- Threaded air inlet, fixed for good in a moulded plastic valve cap.
- Datum: its mouth, on the port axis.
- Takes a G1/8 fitting with up to 7.5 mm of thread, which seals on the mouth's face. Fittings are changed often, so it must resist both turning and pulling out.
- The plastic begins 6 mm behind the mouth, as a boss 17.6 mm across.
- A cross hole in the plastic starts about 20.5 mm behind the mouth. Air goes on to it through a 2.5 mm passage on the axis.
- Up to 10 bar, -25 to 70 °C. 16,000 a year.

Plastic threads wear when fittings are changed, so the port is metal. Brass turns and taps quickly, and nickel plating protects the exposed end.

- The length is 15. G1/8 is tapped 10.5 deep, which gives 8.5 of full thread for a 7.5 fitting.
- The first 6 is 14 across and stands clear of the plastic, as a seat for the fitting's seal.
- The 13 shank leaves 2.3 of plastic round it in the boss. Its knurl resists tightening torque.
- A groove 2 wide, 11.8 across, fills with plastic and resists pull. Even if air gets behind the whole shank, 10 bar pushes with only π/4 x 13² x 1 = 133 N. The wall under the groove is still 1.0 at the thread.
- A 2.5 hole through the floor meets the air passage.
- Both ends are chamfered 0.4.

CAD program (CadQuery, mm):

```python
"""Pilot insert."""

import cadquery as cq

PILOT_D = 9.728
PILOT_CORE = 8.8
FEED_D = 2.5
INSERT_D, INSERT_PROUD, INSERT_SINK = 14, 6, 10.2
INSERT_L, INSERT_SHANK, INSERT_THREAD, INSERT_DEPTH = 15, 13, 10.5, 12  # 8.5 of full thread
INSERT_GROOVE, INSERT_GROOVE_Z, INSERT_GROOVE_W = 11.8, 9, 2
EDGE = 0.4


def insert_blank():  # the knurl is drawn plain
    """The insert's outside: a knurled shank against torque, a groove against pull."""
    shank = cq.Workplane("XY").circle(INSERT_SHANK / 2).extrude(INSERT_L)
    groove = (
        cq.Workplane("XY", origin=(0, 0, INSERT_GROOVE_Z))
        .circle(INSERT_D / 2)
        .circle(INSERT_GROOVE / 2)
        .extrude(INSERT_GROOVE_W)
    )
    return (
        cq.Workplane("XY")
        .circle(INSERT_D / 2)
        .extrude(INSERT_PROUD)
        .union(shank)
        .faces("<Z or >Z")
        .edges()
        .chamfer(EDGE)
        .cut(groove)
    )


result = (
    insert_blank()
    # G1/8 port
    .faces("<Z")
    .workplane(origin=(0, 0, 0))
    .cskHole(PILOT_D, INSERT_SINK, 90, depth=INSERT_THREAD)
    .faces("<Z")
    .workplane(origin=(0, 0, 0))
    .hole(PILOT_CORE, INSERT_DEPTH)
    .faces("<Z")
    .workplane(origin=(0, 0, 0))
    .hole(FEED_D)
)
```
